- Four of these hold the apron, a removable front sheet, to the main plate of a packing machine: two at its left wall, two at its right. That makes 1,200 a year.
- The apron's walls are 2 mm stainless 304. The lug joins a wall's inner face and lies flat on the front of the main plate.
- The main plate is 10 mm thick. M5 × 16 screws come through it from behind, and reach 6 mm past its front face.
- Measured from the wall's inner face, the screws stand 10 mm away on the left and 50 mm away on the right, where a frame post behind the plate covers the first 40 mm.
- The apron stands on the machine's base, so the lugs only keep it against the plate. It comes off for service.

The apron's own sheet is too thin to hold a screw that is undone for service: 2 mm gives an M5 thread 2.5 turns. The lug is 6 mm thick, which gives 6 / 0.8 = 7.5 turns and uses the full reach of the screw.

The screws stand at different distances from the two walls. A lug 60 mm long with one tapped hole, 10 mm from one end and 50 mm from the other, fits both. On the left the near end meets the wall, on the right the far end does. So one pattern does for all four places.

The lug is 24 mm high, and that end face is what is welded to the wall. Stainless 304 matches the apron for welding and needs no coating.

The laser cuts the outline from plate, the hole is drilled and tapped, and tumbling takes off the burrs.

The model, in OpenSCAD:

```openscad
// Apron lug.

$fn = 96;

eps = 0.01;

APRON_LUG_T = 6;

module block(x0, x1, y0, y1, z0, z1) {
    translate([x0, y0, z0])
        cube([x1 - x0, y1 - y0, z1 - z0]);
}

difference() {
    block(-30, 30, -APRON_LUG_T, 0, -12, 12);
    translate([-20, eps, 0])
        rotate([90, 0, 0])
            cylinder(d = 5, h = APRON_LUG_T + 2 * eps);
}
```
